A 200 mm robot wheel is held on its shaft by one M8 button-head screw in the shaft's end. We need the piece between the screw's head and the hub.

Datum: the hub's outer face, on the axle.

- Hub: flat face, 20 mm bore with a 0.5 mm chamfer, and a keyway that reaches 12.8 mm from the axis. Openings in the hub begin 31.5 mm from the axis.
- Shaft: ends 1 mm inside the face, with 18 mm of thread.
- Key: loose in its seat; it must not walk out.
- Screw: M8 x 20, head 14 mm wide and 4.4 mm high, tightened to about 10 kN.
- A fixed cover stands 13.2 mm outside the hub's face. Nothing may touch it.

Wheels come off for service, so the piece is handled often. 80 a year.

The screw presses near the axis while the hub starts 10.5 mm out, so the washer is bent like a dish. At 10 kN a 4.76 mm thick ring sees about 175 MPa, averaged over its section, which S235 steel stands; a 3 mm one would see over 400 and yield. The head also turns on it at every wheel change, and steel scuffs less than aluminium.

The outside diameter is 32 mm. It covers the keyway by 3.2 mm, so the key can't leave, and stays well inside the hub's openings.

The hole is 9 mm, the normal clearance for M8. Because the shaft ends 1 mm inside the face, the washer always clamps the hub and never the shaft. The screw still enters 14 mm of thread.

Washer and head together stand 9.2 mm out, 4 mm short of the cover.

A laser cuts the ring from plate in one pass, and blackening is enough indoors. Left as cut, all four edges would be sharp, and a burr on them could cut a finger at a wheel change or keep the ring from lying flat on the hub. So they are broken by 0.3 mm, at the bore and outside on both faces, before the ring is blackened. The flat of the ring still reaches 2.9 mm past the keyway.

The part in CadQuery (millimetres):

```python
"""End washer."""

import cadquery as cq

PLATE = 4.76
CLEAR = {2: 2.4, 2.5: 2.9, 3: 3.4, 4: 4.5, 5: 5.5, 6: 6.6, 8: 9}
END_WASHER_D, END_WASHER_T = 32, PLATE
EDGE_BREAK = 0.3  # on the cut edges that a hand meets, before the coat


def make_end_washer():
    return (
        cq.Workplane("XY")
        .circle(END_WASHER_D / 2)
        .circle(CLEAR[8] / 2)
        .extrude(END_WASHER_T)
        .faces("<Z or >Z")
        .edges()
        .chamfer(EDGE_BREAK)
    )


result = make_end_washer()
```
